Each window of an inspection camera sits in a moulded insert that slides down a groove in the housing wall, dry, onto a sill. A screwed lid closes the housing from above. Design the piece that lets the lid hold the insert down.

- The insert's top ledge is flat, 31.2 mm long and 1.6 mm deep. The lid's flat underside lies 1.0 mm above it, nominally; this gap varies with the moulding.
- The groove is 32 mm long. In front of the ledge the insert's face plate rises 0.75 mm higher. The groove's back, 1.8 mm behind that plate, exists only at the two ends.
- Insert and light weigh about 4 g. At 5 g of carriage acceleration that is 0.2 N, and nothing may rattle.
- Flux and alcohol mist must not drift in over the ledge. 10 to 40 °C.
- It must stay in place while the lid goes on. The lid comes off only at the bench, to exchange a window.
- 3,000 a year.

The gap varies and the force is only 0.2 N, so I use something soft: a strip of closed-cell foam, 32 × 1.8 × 1.5 mm. The lid squeezes it from 1.5 to 1.0 mm, by a third. A new strip still touches if the gap grows by nearly 0.5 mm, where a hard shim of 1.0 mm would already be loose.

Closed cells keep the alcohol mist from soaking through. The strip fills the groove's full 32 mm, so it also covers the 0.4 mm of play at each end of the ledge. Its 1.8 mm width reaches from the face plate to the groove's back, 0.2 mm past the ledge. The face plate stands in front of its lower 0.75 mm and keeps it from creeping outward.

It is kiss-cut from a self-adhesive roll. The fitter peels it off and sticks it on the ledge, and it stays there while the lid is screwed down. A plain rectangle needs only a simple cutting die, and there is no wrong way round.

CAD program (CadQuery, mm):

```python
"""Window seal."""

import cadquery as cq

WIDTH = 52
LIP = 1.6
GROOVE_W = 32
GROOVE_T = 2
FACE_Y = 25.8
PLATE_T = 1.6
SEAL_T = 1.5
SEAL_W = LIP + GROOVE_T - PLATE_T - (WIDTH / 2 - FACE_Y)

result = cq.Workplane("XY").rect(GROOVE_W, SEAL_W).extrude(SEAL_T)
```
